On a robot's turret the cables branch to two motors, and the main harness leaves sideways for the arm. One piece should screen the branch from knocks and swarf and anchor the harness.

Datum: the turret's upright axis, x forward, y left, z up from the deck.

- Flat seat on the deck: x −70 to 38, from y −70 out to the deck's round edge, 115 mm from the axis, with M6 threads at (−14, −91) and (8, −91).
- Cables to screen: x −60 to 15, inside y −70, rising to z 145.
- Harness, about 20 mm thick in its braid, to be held at (−37, −123), running at 45° between +x and −y, and at (18, −152), running along x. Its centre lies about 15 mm above the deck. From the second tie on it wears a 30 mm sleeve.
- The arm swings overhead: outside y −90 stay below z 35.
- Coolant splash; 800 a year.

Screen and anchor meet at the deck, so one bent sheet does both. I use 3 mm S355, laser-cut, bent, tumbled and powder-coated. At this volume it needs no tool of its own.

The upright panel is 80 mm wide and stands at y −72. At z 143 it bends inward by 50°, and this leaf reaches z 171, 26 mm higher than the cables. It ends at y −43 and is no roof: it screens the cables from the side, but swarf that falls from straight above still lands on them. So the leaf as drawn misses the brief and must change: bent by 75° and lengthened from 36 to 88 mm, over the full 80 mm of width, it ends at y 15. The cables reach in to about y 10, so it then roofs them. Its top stays at about z 172, and it stops 14 mm short of the nearer motor, whose side stands at y 29. That motor's encoder lead climbs close behind the leaf's rear edge and must be laid clear of it.

The foot bends outward and carries both screws. It extends to y −174, beyond the seat, to bring the second tie under the harness. Being flat and 3 mm thick, it stays far below the swinging arm.

Two slots 20 mm apart take the tie at (18, −152). At (−37, −123) the foot's edge runs close by, so one slot is enough and the tie wraps round the edge.

The model, in OpenSCAD:

```openscad
// Shoulder cover. x and y are counted from the turret's axis, but z from the floor: the deck lies at z 327, TURRET_TOP.

$fn = 96;
eps = 0.01;

CLEAR_M6 = 6.6;
SHEET = 3;

TURRET_TOP = 327;
SHOULDER_COVER_SCREWS = [[-14, -91], [8, -91]];
SHOULDER_COVER_SIDE = -72;
SHOULDER_TIE = [18, -152];
FOOT_TIE = [-37, -123];

BEND_RADIUS = SHEET;
SETBACK = BEND_RADIUS + SHEET;

SHOULDER_COVER_SPAN = [-62, 18];
SHOULDER_COVER_TOP = 470;
WIDTH = SHOULDER_COVER_SPAN[1] - SHOULDER_COVER_SPAN[0];

// Corners are [x, y, radius]; the edges at the bends reach into them by eps.
FOOT = [[-eps, 0], [24, 0, 6], [96, 56, 8], [96, 92, 8], [50, 92, 8], [24, 80, 8], [-eps, WIDTH]];
HOOD = [[-eps, 0], [36, 0, 6], [36, 64, 6], [14, 80, 6], [-eps, WIDTH]];

function polar(radius, angle, centre = [0, 0]) = centre + radius * [cos(angle), sin(angle)];

function heading(a, b) = atan2(b[1] - a[1], b[0] - a[0]);

// The points of one rounded corner, which may turn either way.
function corner_arc(before, here, after) =
    let (
        at = [here[0], here[1]],
        radius = len(here) > 2 ? here[2] : 0,
        come = heading(before, here),
        turn = (heading(here, after) - come + 540) % 360 - 180,
        inward = turn > 0 ? 90 : -90,
        start = polar(-radius * tan(abs(turn) / 2), come, at),
        centre = polar(radius, come + inward, start),
        steps = ceil(abs(turn) * $fn / 360)
    )
    radius == 0 ? [at] : [for (k = [0 : steps]) polar(radius, come - inward + turn * k / steps, centre)];

module outline(corners) {
    n = len(corners);
    polygon([for (i = [0 : n - 1])
        each corner_arc(corners[(i + n - 1) % n], corners[i], corners[(i + 1) % n])]);
}

// A place on the deck, seen from the foot's bend.
function on_foot(at) = [SHOULDER_COVER_SIDE - SETBACK - at[1], at[0] - SHOULDER_COVER_SPAN[0]];

// A slot for a cable tie
module tie_slot(size, radius = 1) {
    offset(r = radius)
        square([size[0] - 2 * radius, size[1] - 2 * radius], center = true);
}

module foot_outline() {
    difference() {
        outline(FOOT);
        for (at = SHOULDER_COVER_SCREWS)
            translate(on_foot(at)) circle(d = CLEAR_M6);
        for (across = [0, 180])
            translate(polar(10, across, on_foot(SHOULDER_TIE))) tie_slot([3, 6]);
        translate(polar(10, 135, on_foot(FOOT_TIE))) tie_slot([6, 3]);
    }
}

// A bend along y and the flat outline beyond it, turned from x toward z.
module flange(angle) {
    translate([0, 0, SETBACK]) {
        rotate([90, 90, 0])
            rotate_extrude(angle = angle)
                translate([BEND_RADIUS, -WIDTH])
                    square([SHEET, WIDTH]);
        rotate([0, -angle, 0])
            translate([0, 0, -SETBACK])
                linear_extrude(SHEET)
                    children();
    }
}

translate([0, SHOULDER_COVER_SIDE, 0])
    rotate([90, 0, 0])
        union() {
            translate([SHOULDER_COVER_SPAN[0], TURRET_TOP + SETBACK - eps, 0])
                cube([WIDTH, SHOULDER_COVER_TOP - TURRET_TOP - SETBACK + 2 * eps, SHEET]);

            // Foot on the deck
            translate([SHOULDER_COVER_SPAN[0], TURRET_TOP + SETBACK, 0])
                rotate([0, 0, -90])
                    flange(90) foot_outline();

            // Hood, bent the other way
            translate([SHOULDER_COVER_SPAN[1], SHOULDER_COVER_TOP, SHEET])
                rotate([0, 0, 90])
                    mirror([0, 0, 1])
                        flange(50) outline(HOOD);
        }
```
